One end of an outdoor control cabinet on a rail trolley must close the box, keep rain out under a lift-up door and let the cables in. Taking the middle of the cabinet's width at its underside as datum, the neighbouring walls are 300 mm apart outside and 185 mm high; there each has a gutter running 14 mm inward and then 14.5 mm up to the door's gasket, which has to continue across this end. To make room for that, both gutters are cut back to 138.2 mm from the middle, over the last 15.6 mm up to this end's outer face. A cable plate of 150 × 100 mm with six glands sits centred 30 mm to the left, seen from outside, and 92 mm up, its locknuts filling 106 × 64 mm and its six M4 screws in three columns 66 mm apart and two rows 82 mm apart, and an M4 bonding screw goes at 45 and 27 mm; the yearly need is 60.

Rain that passes the door's seam must meet a gutter on all four sides, so this end carries its own. I cut it from 1.2 mm DC01 and fold the top twice: inward at 185 mm, then, 14 mm in, up to 199.5 mm for the gasket. The folded length is 275.6 mm, which fills the space between the neighbours' gutters. The joints can then be welded tight. The relief slits at the fold's two ends, 1.2 mm wide and 3.4 mm deep, reach 2.2 mm below the gutters' 1.2 mm floors and would let rain into the cabinet, so I have the same weld run down and fill them. They are as wide as the sheet is thick, which takes filler rod.

The opening is 114 × 68 mm with 4 mm corners. It passes the glands' locknuts with a few millimetres over, yet leaves a band of sheet for the plate's gasket to press on. The M20 gland's locknut, 26 mm across flats in the middle of the lower row, must be tightened with a flat towards the lower edge, which leaves 2 mm there; a corner would touch.

M4 threads will not hold in 1.2 mm steel, so the six plate screws and the bonding screw get 5.4 mm holes for clinch nuts. The bonding hole lies below the plate, where its screw stays in reach with the cables fitted.

The part in build123d (millimetres):

```python
"""Cabinet entry end."""

from build123d import *

CLINCH = {3: (4.2, 6.3, 1.5), 4: (5.4, 7.9, 2), 5: (6.4, 8.7, 2), 6: (8.7, 11, 4)}  # clinch nut: shank, body, height
SHEET, BEND_R = 1.2, 1.2
CORNER_GAP, CORNER_RELIEF = 0.4, 1
CABINET_W = 300
CABINET_WALL_H = 185
LIP, UPSTAND = 14, 14.5  # gutter under the door
ENTRY_Y, ENTRY_Z = 30, 92  # middle of the cable entry
BOND_AT = (45, 27)  # the cabinet's bonding screw, under that entry
ENTRY_HOLE = (114, 68)
ENTRY_SCREWS = (66, 82)


def folded(line, t=SHEET, r=BEND_R):
    """Section of a folded sheet. The line runs along one face, from edge to edge; the metal lies to its left."""
    near = [Vector(*p) for p in line]
    ways = [(b - a).normalized() for a, b in zip(near, near[1:])]
    lefts = [Vector(-w.Y, w.X) for w in ways]
    mitres = [lefts[0], *[(a + b) / (1 + a.dot(b)) for a, b in zip(lefts, lefts[1:])], lefts[-1]]
    far = [p + m * t for p, m in zip(near, mitres)]
    outside = [u.cross(v).Z > 0 for u, v in zip(ways, ways[1:])]
    with BuildSketch() as section:
        with BuildLine():
            FilletPolyline(*near, radius=[r + t * o for o in outside])
            FilletPolyline(*far, radius=[r + t * (not o) for o in outside])
            Line(near[0], far[0])
            Line(near[-1], far[-1])
        make_face()
    return section.sketch


def grid(x_pitch, y_pitch, z=0, columns=2, rows=2):
    return [Pos((i - (columns - 1) / 2) * x_pitch, (j - (rows - 1) / 2) * y_pitch, z) for i in range(columns) for j in range(rows)]


ENTRY_HOLES = grid(*ENTRY_SCREWS, columns=3)
GUTTER_L = CABINET_W - 2 * (LIP - BEND_R - CORNER_RELIEF + CORNER_GAP)


def make_cabinet_end():
    """Its outer face lies on z = 0; y runs up, and z into the cabinet."""
    with BuildPart() as end:
        with BuildSketch() as outline:
            Rectangle(CABINET_W, CABINET_WALL_H, align=(Align.CENTER, Align.MIN))
            fillet(outline.vertices(), BEND_R + SHEET)
            with Locations((0, CABINET_WALL_H)):
                Rectangle(GUTTER_L + 2 * SHEET, 2 * (BEND_R + SHEET + CORNER_RELIEF), mode=Mode.SUBTRACT)  # leaves a relief slit at each end of the fold, filled with weld against rain
        extrude(amount=SHEET)
        with BuildSketch(Plane.YZ):
            add(folded([(CABINET_WALL_H - LIP, 0), (CABINET_WALL_H, 0), (CABINET_WALL_H, LIP), (CABINET_WALL_H + UPSTAND, LIP)]))
        extrude(amount=GUTTER_L / 2, both=True)
    return end.part


with BuildPart() as end:
    add(make_cabinet_end())
    with BuildSketch():
        with Locations((ENTRY_Y, ENTRY_Z)):
            RectangleRounded(*ENTRY_HOLE, 4)
            with Locations(*ENTRY_HOLES):
                Circle(CLINCH[4][0] / 2)
        with Locations(BOND_AT):
            Circle(CLINCH[4][0] / 2)
    extrude(amount=SHEET, mode=Mode.SUBTRACT)

result = end.part
```
